- Keeps the inner rings of a wheel's two 6003 bearings apart, so that the axle nut can be tightened hard without loading the balls.
- Axle: 17 mm in diameter.
- Inner rings: facing sides 30 mm apart, 22.8 mm across their shoulders.
- Around it turns a second spacer, 31 mm in bore and also 30 mm long, between the outer rings.
- The M12 nut clamps with up to 10 kN; the piece stands still with the axle.
- Closed in between the bearings, but on an outdoor vehicle.
- Two a year.

Only the length matters closely: it must equal the outer spacer's 30 mm, or tightening the nut would press the balls sideways. So I face, turn and bore the piece in one chucking, which keeps that face square to the bore, and part it off 0.2 mm too long. The parted end is neither flat nor true enough in length: the piece is stood on its turned face beside the outer spacer, and both are ground to 30 mm in one setting. The edges of the ground end are broken last.

The outside is 22 mm. That stays within the inner ring's 22.8 mm shoulder, so it cannot rub on a seal, and leaves 4.5 mm all round to the spacer that turns outside it. The bore is 17.2 mm and slides over the axle without locating on it.

With 0.3 mm edge breaks, each end face keeps about 110 mm². At 10 kN that is 90 MPa, so plain S235 is enough and nothing needs hardening. A thin zinc coat covers it.

The model, in CadQuery:

```python
"""Bearing spacer."""

import cadquery as cq

BEARING, BEARING_Z = (17, 35, 10), (-26, 14)  # 6003 in the rear hubs


def sleeve(bore, d, z0, z1, lead=0.5):
    """A ring with broken edges."""
    return (
        cq.Workplane("XY", origin=(0, 0, z0))
        .circle(d / 2)
        .circle(bore / 2)
        .extrude(z1 - z0)
        .faces("<Z or >Z")
        .edges()
        .chamfer(lead)
    )


result = sleeve(17.2, 22, BEARING_Z[0] + BEARING[2], BEARING_Z[1], 0.3)
```
